The robot wears a headset. Its band is two thin parallel bows over the head, 10 mm apart, and this is one of them. Ten a year.

Heights are from the head's lower rim, distances from its middle line. Seen from the front, the head is half an ellipse: 170 mm to each side and 210 mm high. An ear pad sits on each side. The hole for the bow in each pad is 2.6 mm wide and 12 mm deep. Its floor is 157.7 mm out and 102.6 mm up, and it points upward, leaning 16 degrees inward.

The bow must not touch the paint. It is glued into both pads after they are fixed. The mouths of the holes are 3.3 mm nearer the middle line than their floors, so each end has to be squeezed inward by that much to go in, and springs out again on its way down. It should stay bright without coating.

Spring, shine and a thin line all point to wire: 2.5 mm stainless steel 304, bent in one plane. It fits the 2.6 mm holes with room for glue and needs no finish.

Each end has 14 mm of straight wire. Of this, 12 mm goes into the pad, so the bend starts just outside it.

A single arc that left the holes at 16 degrees would rise too far above the crown. So a short bend of 12 degrees at 30 mm radius first turns the wire to 28 degrees. One large arc, of 171.6 mm radius over 124 degrees, then joins both sides. Its highest point has its centre at 212.9 mm, which leaves 1.7 mm between wire and head. Toward the sides the gap grows.

The cut length is 2 × (14 + 6.3) + 371.5 = 412 mm. Both halves are alike, so the wire fits either way round, and the same bow serves front and rear.

The model, in build123d:

```python
"""Headband wire. Wire that starts at the origin along +x and bends toward +y."""

import math
from build123d import *

SIDES = {-1: "left", 1: "right"}
DOME_R = 170
DOME_H = 210
EAR_Z = 70
PAD_T = 14
BAND_D = 2.5
BAND_START = 32
BAND_STRAIGHT = 14
BAND_KINK = 12
BAND_KINK_R = 30


def at(origin=(0, 0, 0), z=(0, 0, 1), x=None):
    """A frame by its origin and directions."""
    return Location(Plane(origin, x_dir=x, z_dir=z))


def wire_end(moves):
    place = Location()
    for kind, size, *radius in moves:
        place *= Pos(size, 0) if kind == "line" else Pos(0, radius[0]) * Rot(0, 0, size) * Pos(0, -radius[0])
    return place


def on_dome(turn, z):
    """A frame on the dome, so many degrees to the left of straight ahead: z is the normal and y points uphill."""
    r = DOME_R * math.sqrt(1 - (z / DOME_H) ** 2)
    return Rot(0, 0, turn) * at((-r, 0, z), (-r / DOME_R**2, 0, z / DOME_H**2), (0, -1, 0))


EARS = [on_dome(-s * 90, EAR_Z) for s in SIDES]
SEAT = Pos(0, 0, 0.5)
BAND = EARS[0] * SEAT * at((0, BAND_START, PAD_T / 2 - 1), (-1, 0, 0), (0, 1, 0))
BAND_LEG = [("line", BAND_STRAIGHT), ("arc", BAND_KINK, BAND_KINK_R)]
BAND_BOW = BAND * wire_end(BAND_LEG)
BAND_TURN = math.degrees(math.asin(BAND_BOW.x_axis.direction.Z))
BAND_R = -BAND_BOW.position.Y / math.sin(math.radians(BAND_TURN))
HEADBAND = [*BAND_LEG, ("arc", 2 * BAND_TURN, BAND_R), *BAND_LEG[::-1]]
d = BAND_D
moves = HEADBAND

place, edges = Location(), []
for kind, size, *radius in moves:
    if kind == "line":
        edges.append(Edge.make_line(place.position, (place := place * Pos(size, 0)).position))
    else:
        on = lambda turn, start=place: start * Pos(0, radius[0]) * Rot(0, 0, turn) * Pos(0, -radius[0])
        edges.append(Edge.make_three_point_arc(place.position, on(size / 2).position, (place := on(size)).position))
with BuildPart() as wire:
    with BuildSketch(Plane.YZ):
        Circle(d / 2)
    sweep(path=Wire(edges))

result = wire.part
```
